Wanted: the half of a toy robot's right shin that faces the other leg, 100,000 a year. Datum: the knee axis at the seam; x toward the other leg, y rearward, z up.

- The outer half brings three bosses for 2.3 x 8 mm screws. Their round noses, 4.8 mm across, end on its own side of the seam: 1 mm from it at y -17, z -31; 5 mm at y 1, z -19; 8 mm at y 1, z -50. Round each is free room 8 mm across.
- Knee pin 3 x 46 mm, centred on the seam; the thigh's 6 mm boss ends at x 20.1.
- Ankle pin 3 x 56 mm at z -67; the foot's hub ends at x 24.2.
- A link 8 mm wide moves at y 15, across the seam.
- The thigh's tongue, 16 mm wide across the seam, enters the shin's top from y -16 to 7.5 and down to z -9.5. The knee bends 8°, and the motor's two leads run down inside the shin.
- A trim strip is cemented inside the front of the outer half. Its three bars fill windows across the seam: 16.8 mm wide from z -21.7 to -15.7 and from -30.3 to -24.3, and 10.6 mm widening to 15.6 from z -44.7 up to -33.3.
- The foot swings 10° each way on the ankle pin. Its instep, 43.8 mm wide, stands inside the shin, and its deck lies 12 mm below the pin's axis. In front of the shin stands a toe dome, and just behind that a fin 12 mm wide across the seam, at y -22.4 and up to z -63.1 with the foot level. The shin's front edge has to clear the dome and meet the fin when the toe is 10° up.
- The robot's middle plane is at x 40, and the legs pass each other there.
- A child may push the ankle sideways with 20 N. Both joints should look finished from this side.

This half has to reach the screws, since their heads are best hidden between the legs. Three tubes cross the seam by 2, 6 and 9 mm, and each takes a boss's nose in a recess 1 mm deep. That aligns the halves. Each screw clamps 1.8 mm of floor and leaves about 6 mm of thread in the boss.

The pins sit in blind holes, 3 mm deep at the knee and 3.7 at the ankle, so closing the shin locks them in. The sideways push makes 20 x 67 = 1,340 N mm at the knee. Over holes some 43 mm apart that is 31 N. The pin bears on 2.2 mm of each hole, between the hole's lead-in and its own chamfer, so that is about 4.7 MPa on the plastic, which ABS bears easily.

Round dishes that finish the joints are moulded on, which saves two caps where few people look. They reach x 25.8 and 32.9, well short of the middle plane. Solid, the knee's dish would sink, so a ring is cored out behind it round the pin's hub. The ankle's dish is hollow too, but a plain pin hole would leave 4.1 mm of solid plastic behind its face, against 2.4 mm round it, and that would show as a sink mark. So that hole's core has a tip 2 mm across that reaches on to x 30.3. This leaves 2 mm, and the pin, whose chamfered end is 2.4 mm across, still stops at x 28.2.

ABS with 2 mm walls suits the rest, and all of it draws straight along x.

CAD program (CadQuery, mm):

```python
"""Right shin inner."""

import math
import cadquery as cq

WALL = 2.0
DRAFT, CORE_DRAFT, LEAD_IN = 1.0, 0.6, 0.3
PLAY = 0.1
RUN = 0.2
CLEAR_D, BOSS_D, TUBE_D, WELL_D = 2.5, 5.0, 7.6, 4.8
NOSE, WELL_FLOOR = 1.0, 2.8  # a boss enters its tube by NOSE; the screw's head bears WELL_FLOOR from where they meet
ANKLE_Z = 30
KNEE_Z = 97
SHIN = [  # z, half width, front, back, exponent
    [(-78, 26.5, 21, 24, 3.5), (-64, 26.7, 21.3, 25.5, 3.4), (-52, 26.7, 22.3, 27, 2.9), (-42, 26, 24.1, 28, 2.6),
     (-31, 25, 25.5, 28, 2.5), (-18, 22.9, 24.4, 27.4, 2.8), (-11, 21.2, 23, 26.7, 3.3)],
    [(-11, 21.2, 23, 26.7, 3.3), (-7, 19.6, 20, 25.7, 3.8)]]
PIN_D = 3
HUB_D = 7
KNEE_PIN = 46
ANKLE_PIN = 56
LINK_BAR = (8, 7)
LINK_WAY = (10, 23.8)
SHIN_SCREWS = [(-17, -31, 2), (1, -19, 6), (1, -50, 9)]
KNEE_X, KNEE_EAR, TONGUE_X, ANKLE_X, ANKLE_SEAT = 20.2, 13.8, 8, 24.2, 29.7
SHIN_HEM = [(-32, -58), (-14.5, -60, 4), (-10.5, -75, 5), (10.5, -75, 5), (16, -58, 4), (32, -54), (32, -90), (-32, -90)]
SHIN_PANELS = [[(-12, -19, 2), (-12.4, -27, 1), (12.4, -27, 1), (12, -19, 2)],
               [(-12.5, -29.5, 1), (-13, -42, 4), (0, -46, 6), (13, -42, 4), (12.5, -29.5, 1)]]
SHIN_BARS = [(-21.7, -15.7, 8.4, 8.4), (-30.3, -24.3, 8.4, 8.4), (-44.7, -33.3, 5.3, 7.8)]  # from z, to z, half widths there


def slope(degrees):
    return math.tan(math.radians(degrees))


def outline(corners, x, inset=0):
    """The wire at x through corners (y, z) or (y, z, radius), moved inward by inset."""
    points = [complex(*c[:2]) for c in corners]
    ways = [(b - a) / abs(b - a) for a, b in zip(points, points[1:] + points[:1])]
    ratios = [way / ways[k - 1] for k, way in enumerate(ways)]
    turns = [math.atan2(ratio.imag, ratio.real) for ratio in ratios]
    sense = math.copysign(1, sum(turns))
    bends = []
    for k, (corner, p, way, turn) in enumerate(zip(corners, points, ways, turns)):
        inward = 1j * way * complex(math.cos(turn / 2), -math.sin(turn / 2))
        p += sense * inward * inset / math.cos(turn / 2)
        radius = corner[2] - inset * math.copysign(1, sense * turn) if corner[2:] else 0
        reach = radius * abs(math.tan(turn / 2))
        bend = (p - ways[k - 1] * reach, p + inward * reach * math.tan(turn / 4), p + way * reach)
        bends.append((reach, [cq.Vector(x, q.real, q.imag) for q in bend]))
    edges = []
    for (reach, bend), (_, following) in zip(bends, bends[1:] + bends[:1]):
        if reach:
            edges.append(cq.Edge.makeThreePointArc(*bend))
        edges.append(cq.Edge.makeLine(bend[2], following[0]))
    return cq.Wire.assembleEdges(edges)


def pad(corners, start, end, draft=DRAFT):
    """The outline drawn along x from start to end, narrowing by its draft."""
    rims = [outline(corners, start), outline(corners, end, (end - start) * slope(draft))]
    return cq.Workplane(obj=cq.Solid.makeLoft(rims, True))


def block(y, z, wide, high, start, end, draft=DRAFT):
    """A rectangle about y, z drawn along x from start to end, narrowing by its draft."""
    return cq.Workplane("YZ", origin=(start, y, z)).rect(wide, high).extrude(end - start, taper=draft)


def turned(at, profile):
    """The profile (radius, height) revolved about the axis along x through at."""
    return (
        cq.Workplane("XY", origin=(0, *at))
        .polyline([(h, r) for r, h in profile])
        .close()
        .revolve(360, (0, 0, 0), (1, 0, 0))
    )


def rod(at, start, end, d, draft=CORE_DRAFT):
    """A round of diameter d at start, narrowing by its draft toward end; a negative draft widens it."""
    return turned(at, [(0, start), (d / 2, start), (d / 2 - abs(end - start) * slope(draft), end), (0, end)])


def bore(at, floor, mouth, d):
    """A cored hole of diameter d at its floor, opening by its draft toward the lead-in at its mouth."""
    lead, r = math.copysign(LEAD_IN, mouth - floor), d / 2 + abs(mouth - floor) * slope(CORE_DRAFT)
    return turned(at, [(0, floor), (d / 2, floor), (r, mouth - lead), (r + 1.5 * LEAD_IN, mouth + lead / 2), (0, mouth + lead / 2)])


def blend(run, count):
    """Rows at even steps on curves that pass through the given rows and never overshoot them."""
    steps = [math.hypot(b[0] - a[0], max(abs(v - u) for u, v in zip(a[1:4], b[1:4]))) for a, b in zip(run, run[1:])]
    rates = [[(v - u) / h for u, v in zip(a, b)] for a, b, h in zip(run, run[1:], steps)]
    slopes = [rates[0], *([2 * p * q / (p + q) if p * q > 0 else 0 for p, q in zip(a, b)] for a, b in zip(rates, rates[1:])), rates[-1]]
    rows = []
    for i in range(count):
        s, k = i * sum(steps) / (count - 1), 0
        while k < len(steps) - 1 and s > steps[k]:
            s, k = s - steps[k], k + 1
        t, h = s / steps[k], steps[k]
        rows.append([(1 + 2 * t) * (1 - t) ** 2 * a + t * (1 - t) ** 2 * h * p + t * t * (3 - 2 * t) * b + t * t * (t - 1) * h * q
                     for a, b, p, q in zip(run[k], run[k + 1], slopes[k], slopes[k + 1])])
    return rows


def sections(skin, inset):
    """The rows of each run, ready to loft, moved inward by inset square to the skin."""
    runs = [blend(run, 2 if len(run) == 2 else 2 * len(run)) for run in skin]
    low, high = skin[0][0][0], skin[-1][-1][0]
    fine = [blend(run, 20 * len(run)) for run in skin]

    def size(z, i):
        pairs = [(complex(a[0], a[i]), complex(b[0], b[i])) for run in fine for a, b in zip(run, run[1:])]
        line = [p - 1j * inset * (b - a) / abs(b - a) * -1 if False else p - 1j * inset * (b - a) / abs(b - a) for a, b in pairs for p in (a, b)]
        line = [line[0] - 9, *line, line[-1] + 9]
        found = [a.imag + (b - a).imag * (z - a.real) / (b - a).real for a, b in zip(line, line[1:]) if a.real <= z < b.real]
        return (min if inset > 0 else max)(found)

    def moved(row):
        z = low + inset + (row[0] - low) * (high - low - 2 * inset) / (high - low)
        return [z, size(z, 1), size(z, 2), size(z, 3), row[4]]
    return [[moved(row) if inset else row for row in run] for run in runs]


def contours(skin, inset=0, draft=1.5 * DRAFT):
    """Run by run, the curves of a skin on the +x side of its seam, drafted toward that side."""
    runs = sections(skin, inset)
    low, high = runs[0][0][0], runs[-1][-1][0]

    def curve(z, depth, front, back, n):
        up, lean, step = (z - low) / (high - low), depth * slope(draft), math.pi / 16

        def at(across, out):
            y = (back - front) / 2 + across * ((back + front) / 2 - lean * out)
            return cq.Vector(depth * out, y, z - (2 * up - 1) * depth * out * slope(draft * 0.5))
        rays = [(math.cos(k * step), math.sin(k * step) * (k < 16)) for k in range(17)]
        points = [at(*(t / (abs(c) ** n + s ** n) ** (1 / n) for t in (c, s))) for c, s in rays]
        tangents = [at(1, step) - at(1, 0), at(-1, 0) - at(-1, step)]
        return cq.Edge.makeSpline(points, tangents=tangents, parameters=list(range(17)), scale=False)
    return [[curve(*row) for row in run] for run in runs]


def chord(curve):
    return cq.Edge.makeLine(curve.startPoint(), curve.endPoint())


def half(skin, inset=0):
    """The solid on one side of a skin's seam."""
    curves = contours(skin, inset)
    faces = []
    for run in curves:
        loft = cq.Solid.makeLoft([cq.Wire.assembleEdges([c]) for c in run], len(run) == 2)
        faces += [face for face in loft.Faces() if face.geomType() != "PLANE"]
    ends = [curves[0][0], curves[-1][-1]]
    seam = [e for face in faces for e in face.Edges() if abs(e.positionAt(0.5).x) < 1e-4]
    rims = [[c, chord(c)] for c in ends] + [seam + [chord(c) for c in ends]]
    faces += [cq.Face.makeFromWires(cq.Wire.assembleEdges(rim)) for rim in rims]
    return cq.Workplane(obj=cq.Solid.makeSolid(cq.Shell.makeShell(faces)))


def shin_bar(low, high, foot, top):
    return (
        cq.Workplane("XZ", origin=(0, -21.2, 0))
        .polyline([(0, low - 0.2), (foot, low), (top, high), (0, high + 0.2), (-top, high), (-foot, low)])
        .close()
        .extrude(30 - 21.2)
        .edges("|Y")
        .filter(lambda e: abs(e.Center().x) > 1)
        .fillet(0.8)
    )


SHIN_L = KNEE_Z - ANKLE_Z
LINK_WINDOW = (sum(LINK_WAY) / 2, LINK_WAY[1] - LINK_WAY[0], LINK_BAR[0] / 2 + 1)  # its middle, length and half width
link_y, link_long, link_wide = LINK_WINDOW
knee, ankle = (0, 0), (0, -SHIN_L)

# the skin with its raised panels, trimmed at the hem
shell = half(SHIN)
raised = half(SHIN, -0.8)
for panel in SHIN_PANELS:
    shell = shell.union(raised.intersect(pad(panel, 12, 32)))
shell = shell.cut(pad(SHIN_HEM, -1, 32, draft=-DRAFT))

# the knee's ear, and the dishes over the knee and the ankle
ear = turned(knee, [(0, 15), (KNEE_EAR + 0.2, 15), (KNEE_EAR, KNEE_X), (0, KNEE_X)])
shell = shell.union(ear.intersect(block(0, -11.9, 30, 10, 14, 22, draft=0)))
knee_dish = turned(knee, [(0, KNEE_X), (KNEE_EAR, KNEE_X), (13.2, 21.7), (10.3, 22.4), (9.7, 25.7), (6, 25.8), (5.6, 25.2), (0, 25.2)])
ankle_dish = turned(ankle, [(0, 23.5), (11.6, 23.5), (11.2, 29), (9.6, 29.6), (8.8, 32.6), (5.6, 32.9), (5.2, 32.3), (0, 32.3)])
for dish in (knee_dish, ankle_dish):
    shell = shell.union(dish.edges(cq.selectors.RadiusNthSelector(2)).fillet(1.6))
shell = shell.cut(turned(knee, [(3.1, 17), (8.2, 17), (8, 23.7), (3.3, 23.7)]))

# the core, which leaves the ankle's hub and the screws' tubes
room = (
    half(SHIN, WALL)
    .union(rod(ankle, 20, ANKLE_SEAT - WALL + 2.2, 18.4, 8))
    .union(block(0, -77, 30, 6, 0, 23))
    .cut(rod(ankle, ANKLE_X + 0.3, 34, HUB_D, -CORE_DRAFT))
)
tubes = [rod(at, -reach - 1, 50, TUBE_D - RUN, -DRAFT) for *at, reach in SHIN_SCREWS]
for tube in tubes:
    room = room.cut(tube)
shell = shell.cut(room)

well = [(0, -1), (BOSS_D / 2, -1), (BOSS_D / 2, NOSE), (CLEAR_D / 2, NOSE), (CLEAR_D / 2, WELL_FLOOR), (WELL_D / 2, WELL_FLOOR),
        (WELL_D / 2 + 50 * slope(CORE_DRAFT), 50), (0, 50)]
for tube, (*at, reach) in zip(tubes, SHIN_SCREWS):
    shell = shell.union(tube.intersect(rod(at, -reach, 0.5, 2 * TUBE_D, 0)))
    shell = shell.cut(turned(at, [(r, h - reach) for r, h in well]))

# pin holes, and room for the knee and the link
shell = (
    shell.cut(bore(knee, KNEE_PIN / 2 + RUN, KNEE_X, PIN_D + PLAY))
    .cut(bore(ankle, ANKLE_PIN / 2 + RUN, ANKLE_X + 0.3, PIN_D + PLAY))
    .cut(block(0, -8.5, 25.6, 7, -1, 17.6))
    .cut(block(-9, -8, 17, 6, -1, TONGUE_X + 0.4))
    .cut(block(link_y, -8, link_long, 6, -1, link_wide))
)
for bar in SHIN_BARS:
    shell = shell.cut(shin_bar(*bar))

# a narrow tip on the ankle hole's core leaves one wall behind the dish's face; the pin stops on the step
result = shell.cut(rod(ankle, ANKLE_PIN / 2, 32.3 - WALL, 2))
```
